Please design the bottom plate of a small two-wheel classroom robot. Datum: centre line x = 0, wheel axis y = 0, nose toward -y.

- M4 screws go up into standoffs at (±34, -66) and (±34, 24).
- Tabs of 3 mm sheet enter from above: 6 mm along y at (±22.5, -23.2) and (±22.5, 12.6); 8 mm along x at (±24, -59.5).
- Line sensors, 5.8 x 10.2 mm, look down at (±9.5, -44.5). Their M2 screws are at (±13.5, -54.5) and (±13.5, -34.5).
- The caster, 28.6 mm wide and with a pin head that reaches x = -14.65, already hangs through this level from y = -66 forward when the plate goes on from below.
- A 10 x 6.4 mm plug must pass up near (-11.5, 17).
- A 2.5 mm cable tie at x = 0 binds leads lying from y = 8.5 to 19.6.

The wheels, with their screws' tips, begin at x = ±40. Wheel loads push a 6 mm tab sideways with up to 16 N. Dry rooms, 2,000 a year, little money for tools.

Everything this plate does is a hole or an edge in one plane, so I laser-cut it from 3 mm MDF and need no tool.

The tab slots are 0.3 mm larger than the tabs each way, with small corner reliefs so that square edges seat. Outside the front 6 mm slots 3.9 mm of wood remains. As a beam 6.3 mm long under 16 N it sees about 2 MPa.

An open bay, 31 mm wide, runs from the nose back to y = -57.5. It lets the plate go on over the mounted caster with 1.2 mm on each side of the fork and 0.85 mm beside the pin's head. The sensor windows leave 0.7 mm all round. The plug's window is 14 x 7 mm, and the tie's two slots lie just outside the bundle, so the strap pulls the leads down.

Round lobes of 4.7 mm radius surround the corner screws and blend into the sides at 12 mm. The waist narrows to 56 mm, and the tail edge is hollow.

CAD program (CadQuery, mm):

```python
"""Lower deck."""

import math
import cadquery as cq

SHEET = 3  # MDF
PLAY, RELIEF_R = 0.3, 0.45  # of a tab in its slot; the sheet strays by 0.25
M4_HOLE, M2_HOLE = 4.3, 2.2
CORNER_X, CORNER_FRONT, CORNER_REAR, LOBE_R, LOBE_BLEND = 34, -66, 24, 4.7, 12
CORNERS = [(side * CORNER_X, y) for y in (CORNER_FRONT, CORNER_REAR) for side in (1, -1)]
NOSE_Y, NOSE_R = -75.5, 95
WAIST_X, WAIST_R = 28, 140
TAIL_Y = CORNER_REAR + LOBE_R
TAIL_HOLLOW_Y, TAIL_HOLLOW_R = 24.3, 150  # the lower deck's rear edge
BAY_X, BAY_END, BAY_R = 15.5, -57.5, 4  # the lower deck's cut-out round the caster
LEAD_WINDOW_AT, LEAD_WINDOW_SIZE = (-11.5, 17), (14, 7)  # the power lead comes up through the lower deck, plug first
SERVO_MID = -5.3  # middle of the case, from the output
EAR_PITCH = 27.8
EAR_HOLES = (SERVO_MID - EAR_PITCH / 2, SERVO_MID + EAR_PITCH / 2)
SIDE_X = 27  # outer face
SERVO_PLATE_X, SERVO_PLATE_REACH = SIDE_X - 1.5 * SHEET, 7
SERVO_TAB = 6
EARS = [(side, end, y) for side in (1, -1) for end, y in zip((-1, 1), EAR_HOLES)]  # left or right, front or rear, and the screw's place
BRACKET_Y = -58  # rear face
BRACKET_FOOT = (20, 28)  # tabs in the lower deck
LINE_X = 13.5
LINE_Y = -44.5
LINE_SIZE = 20
LINE_SCREWS = [(side * LINE_X, LINE_Y + end * LINE_SIZE / 2) for side in (1, -1) for end in (-1, 1)]
EYE_X = -4
EYE_SIZE = (5.8, 10.2, 7)
SHROUD_SIZE = (10.2, 4.2, 18)
SERVO_PLUG_YS = [10.6 + k * SHROUD_SIZE[1] for k in (0, 1)]  # on edge, side by side in the tail
POWER_LEAD = 2.6
TIE_SLOT = (3.5, 2.2)
TIE_FRONT, TIE_REAR = SERVO_PLUG_YS[0] - SHROUD_SIZE[1] / 2, SERVO_PLUG_YS[1] + SHROUD_SIZE[1] / 2 + POWER_LEAD + 0.1


def round_corner(sketch, x, y, radius):
    """Fillet the sketch's corner nearest to that point."""
    return sketch.reset().vertices(cq.selectors.NearestToPointSelector((x, y, 0))).fillet(radius).reset()


def mortise(length):
    """The slot for a tab of that length along x, with a relief at each corner."""
    x, y, r = (length + PLAY) / 2, (SHEET + PLAY) / 2, RELIEF_R
    return (
        cq.Workplane("XY")
        .moveTo(-x, y)
        .lineTo(x, y)
        .threePointArc((x + r, y - r), (x, y - 2 * r))
        .lineTo(x, -y + 2 * r)
        .threePointArc((x + r, -y + r), (x, -y))
        .lineTo(-x, -y)
        .threePointArc((-x - r, -y + r), (-x, -y + 2 * r))
        .lineTo(-x, y - 2 * r)
        .threePointArc((-x - r, y - r), (-x, y))
        .close()
        .extrude(SHEET)
    )


def window(width, height, radius):
    """A rounded rectangular opening through the sheet."""
    return cq.Workplane("XY").box(width, height, SHEET, centered=(True, True, False)).edges("|Z").fillet(radius)


# The plate's outline with nose, waist, hollow tail and four screw lobes
plan = (
    cq.Sketch()
    .push([(0, (NOSE_Y - 1 + TAIL_Y) / 2)])
    .rect(2 * CORNER_X, TAIL_Y - NOSE_Y + 1)
    .reset()
    .push([(0, NOSE_Y + NOSE_R)])
    .circle(NOSE_R, mode="i")
    .reset()
    .push([(side * (WAIST_X + WAIST_R), (CORNER_FRONT + CORNER_REAR) / 2) for side in (1, -1)])
    .circle(WAIST_R, mode="s")
    .reset()
    .push([(0, TAIL_HOLLOW_Y + TAIL_HOLLOW_R)])
    .circle(TAIL_HOLLOW_R, mode="s")
    .reset()
    .push(CORNERS)
    .circle(LOBE_R)
    .reset()
    .clean()
)
for x, y in CORNERS:
    inward, along = -math.copysign(1, x), math.copysign(LOBE_R, y)
    plan = round_corner(plan, x, y - along, LOBE_BLEND)
    plan = round_corner(plan, x + 3 * inward, y + 0.8 * along, LOBE_BLEND)

# The bay round the caster
plan = plan.push([(0, (NOSE_Y - 1 + BAY_END) / 2)]).rect(2 * BAY_X, BAY_END - NOSE_Y + 1, mode="s").reset()
for side in (1, -1):
    plan = round_corner(plan, side * BAY_X, BAY_END, 1.5)
    plan = round_corner(plan, side * BAY_X, NOSE_Y, BAY_R)

deck = (
    cq.Workplane("XY")
    .placeSketch(plan)
    .extrude(SHEET)
    .pushPoints(CORNERS)
    .circle(M4_HOLE / 2)
    .cutThruAll()
    .pushPoints(LINE_SCREWS)
    .circle(M2_HOLE / 2)
    .cutThruAll()
)

servo_slot = mortise(SERVO_TAB).rotate((0, 0, 0), (0, 0, 1), 90)
for side, end, y in EARS:
    deck = deck.cut(servo_slot.translate((side * SERVO_PLATE_X, y + end * (SERVO_PLATE_REACH - SERVO_TAB / 2), 0)))

bracket_slot = mortise(BRACKET_FOOT[1] - BRACKET_FOOT[0])
eye_window = window(EYE_SIZE[0] + 1.4, EYE_SIZE[1] + 1.4, 1)
for side in (1, -1):
    deck = deck.cut(bracket_slot.translate((side * sum(BRACKET_FOOT) / 2, BRACKET_Y - SHEET / 2, 0)))
    deck = deck.cut(eye_window.translate((side * (LINE_X + EYE_X), LINE_Y, 0)))  # the line sensors look through these

deck = deck.cut(window(*LEAD_WINDOW_SIZE, 1.5).translate((*LEAD_WINDOW_AT, 0)))
for y in (TIE_FRONT - TIE_SLOT[1] / 2, TIE_REAR + TIE_SLOT[1] / 2):
    deck = deck.cut(window(*TIE_SLOT, 0.4).translate((0, y, 0)))

result = deck
```
